This plate is the floor of a small racing quadcopter and joins its arms, electronics, camera cage and roof. Datum: the centre where the arms meet, x toward the tail.

- Four arms lie underneath on the diagonals. M2 screws from below hold each at 3.5 and 12.5 mm from the centre and must find their thread at this plate.
- Each arm carries 1.9 N of upward thrust at 71 mm.
- Circuit boards above: M2 screws at 18.0 mm from the centre on both axes.
- M2 standoffs at x = -25 and 39.2, y = ±9.
- Two upright camera plates, each with a tab 1.5 x 6.2 mm, centred at x = -33.9, y = ±8.75.
- Between them the camera tilts on a pivot at x = -36.3, its lens to the front and its plug reaching 7.2 mm behind the pivot.
- A 6.3 mm capacitor and two battery leads lie along the centreline near x = 29.5. They must be tied down here against tugs on the plug, with a tie 2.5 mm wide and 1 mm thick.
- Daily crashes; 10,000 a year.

The plate joins many things at fixed points, so its outline follows them and leaves out the rest. I rout it from 1.5 mm phenolic laminate, which is cheap, light and insulating under live boards.

Thrust on an arm pulls its inner screw with 1.9 x 58.5/9 = 12 N. A thread cut in 1.5 mm of laminate would strip in service, so the eight arm holes are 3 mm, for steel press nuts whose flanges bear on the upper face. At least 1.7 mm of plate remains outside each outer nut hole.

The side board screws lie 18 mm out, well beyond the body. Two pointed ears reach them, 42 mm across, and the tail behind narrows to about 22 mm.

The tab slots are 1.6 mm wide, so a 1.5 mm cutter can make them, and leave only 0.05 mm of play lengthwise. Two long slots at y = ±4.9, each 1.8 mm wide, pass the tie on both sides of the capacitor. The nose has a shallow notch between the camera plates.

The part in CadQuery (millimetres):

```python
"""Bottom plate."""

import math
import cadquery as cq

ARM_ANGLES = (45, 135, -45, -135)  # rotor 1 rear right, 2 front right, 3 rear left, 4 front left
SIDES = (-1, 1)
M2_CLEAR = 2.2
PRESS_NUT_HOLE = 3
PLATE_T = 1.5
FRONT_POST_X, REAR_POST_X, POST_Y = -25, 39.2, 9
POSTS = [(x, s * POST_Y) for x in (FRONT_POST_X, REAR_POST_X) for s in SIDES]
ARM_SCREWS = (3.5, 12.5)
NOSE_X, NOSE_Y, NOTCH_X, NOTCH_Y = -41.5, 10.6, -37.8, 7.4
WINDOW_X, WINDOW_SIZE = -31, (5.4, 10.6)
CHEEK_GAP = 16
CHEEK_Y = (CHEEK_GAP + PLATE_T) / 2
TAB_X, TAB_L, TAB_PLAY, TAB_END_PLAY = -33.9, 6.2, 0.1, 0.05
EAR_DIAMOND, TAIL_Y = 22.2, 11
SLOT_W = 1.8
BOTTOM_SLOT_Y = 4.9
BOTTOM_SLOTS = [(19, 37.6, s * BOTTOM_SLOT_Y) for s in SIDES]
STACK_PATTERN = 25.5
STACK_R = STACK_PATTERN / math.sqrt(2)
SIDE_EARS, DECK_EARS = [(0, s * STACK_R) for s in SIDES], [(s * STACK_R, 0) for s in SIDES]  # the side screws hold the lower circuit board only, the front and rear ones both boards
STACK = SIDE_EARS + DECK_EARS


def polar(r, angle):
    """The point r along a direction."""
    return r * math.cos(math.radians(angle)), r * math.sin(math.radians(angle))


def outline(corners):
    """A sketch through corners (x, y, radius), each rounded to its radius."""
    wire = cq.Wire.makePolygon([cq.Vector(x, y, 0) for x, y, _ in corners], close=True)
    sketch = cq.Sketch().face(wire)
    for x, y, radius in corners:
        if radius:
            sketch = sketch.reset().vertices(cq.selectors.NearestToPointSelector((x, y, 0))).fillet(radius)
    return sketch.reset()


def symmetric(half):
    """A sketch from the corners on its +y side."""
    return outline(half + [(x, -y, r) for x, y, r in reversed(half) if y])


def slots(body, rows, width):
    """Cut slots along x from rows of (start, end, y)."""
    for a, b, y in rows:
        body = body.pushPoints([((a + b) / 2, y)]).slot2D(b - a, width).cutBlind(PLATE_T)
    return body


def nose():
    """The front corners that top and bottom plate share, with the notch for the lens."""
    return [(NOTCH_X + 1.5, 0, 11.5), (NOSE_X + 0.2, NOTCH_Y + 1.3, 0.8), (NOSE_X + 0.2, NOSE_Y, 0.8)]


def cage_openings(body):
    """Cut the window under the camera's plug, the slots for the cheeks' tabs and the standoff holes."""
    wide = PLATE_T + TAB_PLAY
    long = TAB_L + TAB_END_PLAY + wide - math.sqrt(wide ** 2 - PLATE_T ** 2)  # the tab's corners meet the round ends
    window = (
        cq.Workplane("XY")
        .box(*WINDOW_SIZE, PLATE_T, centered=(True, True, False))
        .edges("|Z").fillet(1.5)
        .translate((WINDOW_X, 0, 0))
    )
    body = slots(body.cut(window), [(TAB_X - long / 2, TAB_X + long / 2, s * CHEEK_Y) for s in SIDES], wide)
    return body.pushPoints(POSTS).circle(M2_CLEAR / 2).cutBlind(PLATE_T)


ARM_BOLTS = [polar(r, a) for a in ARM_ANGLES for r in ARM_SCREWS]

plate = cq.Workplane("XY").placeSketch(
    symmetric(nose() + [(-20, 13.2, 10), (12.2 - EAR_DIAMOND, 12.2, 1.5), (0, EAR_DIAMOND, 3.2), (EAR_DIAMOND - TAIL_Y, TAIL_Y, 3),
                        (REAR_POST_X - 8, TAIL_Y, 20), (REAR_POST_X + 2.4, TAIL_Y + 0.4, 2.2), (REAR_POST_X + 2.4, 6.4, 1.5), (REAR_POST_X + 0.2, 3, 2)])
).extrude(PLATE_T)
plate = slots(cage_openings(plate), BOTTOM_SLOTS, SLOT_W)

result = (
    plate
    .pushPoints(STACK).circle(M2_CLEAR / 2).cutBlind(PLATE_T)
    .pushPoints(ARM_BOLTS).circle(PRESS_NUT_HOLE / 2).cutBlind(PLATE_T)
)
```
